In the nose of a handheld cell counter, eight spring fingers touch a disposable sensor. This part holds them under the circuit board, guides a sprung pad and forms the sensor's roof.

The datum is the pad's axis and the board's underside; forward is toward the port's mouth, about 17 mm away.
- Finger tails, soldered into the board: four at 3.1 mm forward, 2.25 and 5.25 mm each side of centre; four at 5.9 mm, 0.75 and 3.75 mm each side.
- Each finger is 0.8 mm wide and reaches 7.5 mm forward of its tail. From 0.6 mm on it must bend freely.
- Pad: 5.2 mm across, sliding square to the board.
- Sensor: 12 mm wide, pushed in from the mouth, top face 1.7 mm below the board. It may lift 0.1 mm at most.
- Seat in the case: 8.2 mm wide from 4.5 mm behind the axis to 1.5 mm forward, then 14.3 mm wide.
- Volume: 3,000 a year.

Moulding the part round the eight fingers fixes all their positions at once, and their soldered tails then hold it to the board. Glass-filled PBT is stiff and keeps its shape while the tails are soldered.

It is a plate 1.6 mm thick. That fills the space under the board and leaves 0.1 mm over the sensor, so a knock on the sensor is stopped by plate and board together.

The blades lie in a window cut right through the plate. The two mould halves can meet there and shut on the blades, which keeps plastic off them without slides. Slots for the rear four fingers run back from the window, between and outside the roots of the front four. Each blade has at least 0.3 mm free at its sides and 0.5 mm beyond its tip.

The pad slides in a 5.4 mm hole, in a tongue 7.9 mm wide that fits the narrow part of the seat. At the mouth the underside is chamfered, 0.7 mm over 2 mm, to lead the sensor in.

The part in CadQuery (millimetres):

```python
"""Contact comb. Origin on the board's underside, at the pad. Moulded round the contacts' roots, it roofs the port and guides the pad; the blades spring in its window."""

import math
import cadquery as cq

BOARD_Z = 1.4
SENSOR_T = 2.2
SENSOR_STOP = 263
SENSOR_ROWS, SENSOR_PITCH = (14, 16.8), 3  # its two rows of four pads, from its top end
PAD_X = SENSOR_STOP + 4.5
DECK_TOP = -2.5
LEDGE_END = 269
LEDGE_Y = 4.1
ROOF_Z = DECK_TOP + SENSOR_T + 0.1
PAD_D = 5.2
CONTACT_T = 0.2
CONTACT_W = 0.8
CONTACT_R = 0.7
CONTACT_LEGS, CONTACT_BENDS = (2, 0.65, 6.5, 1.3), (78, 46)  # tail, shoulder, blade, tip
CONTACT_REACH = CONTACT_LEGS[2] * math.sin(math.radians(CONTACT_BENDS[0]))
TAILS = [(SENSOR_STOP + SENSOR_ROWS[row] - CONTACT_REACH, (k - 3.5) * SENSOR_PITCH / 2) for k, row in enumerate((0, 1, 0, 1, 1, 0, 1, 0))]
COMB_HALF, LANE = 7, (0.6, 8, 1.4)  # a blade's room in the comb: from, to, width
COMB = [(SENSOR_STOP + 0.5, LEDGE_Y - 0.15), (LEDGE_END + 0.3, LEDGE_Y - 0.15), (LEDGE_END + 0.3, COMB_HALF), (279, COMB_HALF), (282, 6.3), (283.8, 5), (284.6, 3.2)]  # x, half width


def make_contact_root():
    """The contact's tail and shoulder, and the blade's start as far as its lane; the origin is on the board's underside."""
    tail, shoulder = CONTACT_LEGS[:2]
    bend = CONTACT_BENDS[0]
    centre_z = CONTACT_R * math.tan(math.radians(bend / 2)) - shoulder
    inner, outer = CONTACT_R - CONTACT_T / 2, CONTACT_R + CONTACT_T / 2

    def on_bend(radius, angle):
        a = math.radians(angle)
        return CONTACT_R - radius * math.cos(a), centre_z - radius * math.sin(a)

    return (
        cq.Workplane("XZ")
        .moveTo(-CONTACT_T / 2, tail)
        .lineTo(*on_bend(outer, 0))
        .threePointArc(on_bend(outer, bend / 2), on_bend(outer, bend))
        .polarLine(1, bend - 90)
        .polarLine(CONTACT_T, bend)
        .lineTo(*on_bend(inner, bend))
        .threePointArc(on_bend(inner, bend / 2), on_bend(inner, 0))
        .lineTo(CONTACT_T / 2, tail)
        .close()
        .extrude(CONTACT_W / 2, both=True)
    )


thick, mouth, window = BOARD_Z - ROOF_Z, COMB[-1][0] - PAD_X, TAILS[-1][1] - LANE[2] / 2
lane_length, lane_middle = LANE[1] - LANE[0], (LANE[0] + LANE[1]) / 2

comb = (
    cq.Workplane("XY", origin=(0, 0, -thick))
    .polyline([(x - PAD_X, -y) for x, y in COMB] + [(x - PAD_X, y) for x, y in reversed(COMB)])
    .close()
    .extrude(thick)
)
# lead-in
comb = comb.cut(
    cq.Workplane("XZ")
    .polyline([(mouth - 2, -thick), (mouth, -thick), (mouth, 0.7 - thick)])
    .close()
    .extrude(COMB_HALF, both=True)
)
comb = comb.cut(cq.Workplane("XY").circle(PAD_D / 2 + 0.1).extrude(-thick))
comb = comb.cut(
    cq.Workplane("XY")
    .pushPoints([(x - PAD_X + lane_middle, y) for x, y in TAILS])
    .rect(lane_length, LANE[2])
    .extrude(-thick)
)
comb = comb.cut(
    cq.Workplane("XY")
    .center(max(TAILS)[0] - PAD_X + lane_middle, 0)
    .rect(lane_length, 2 * window)
    .extrude(-thick)
)
contact_root = make_contact_root()
for x, y in TAILS:
    comb = comb.cut(contact_root.translate((x - PAD_X, y, 0)))

result = comb
```
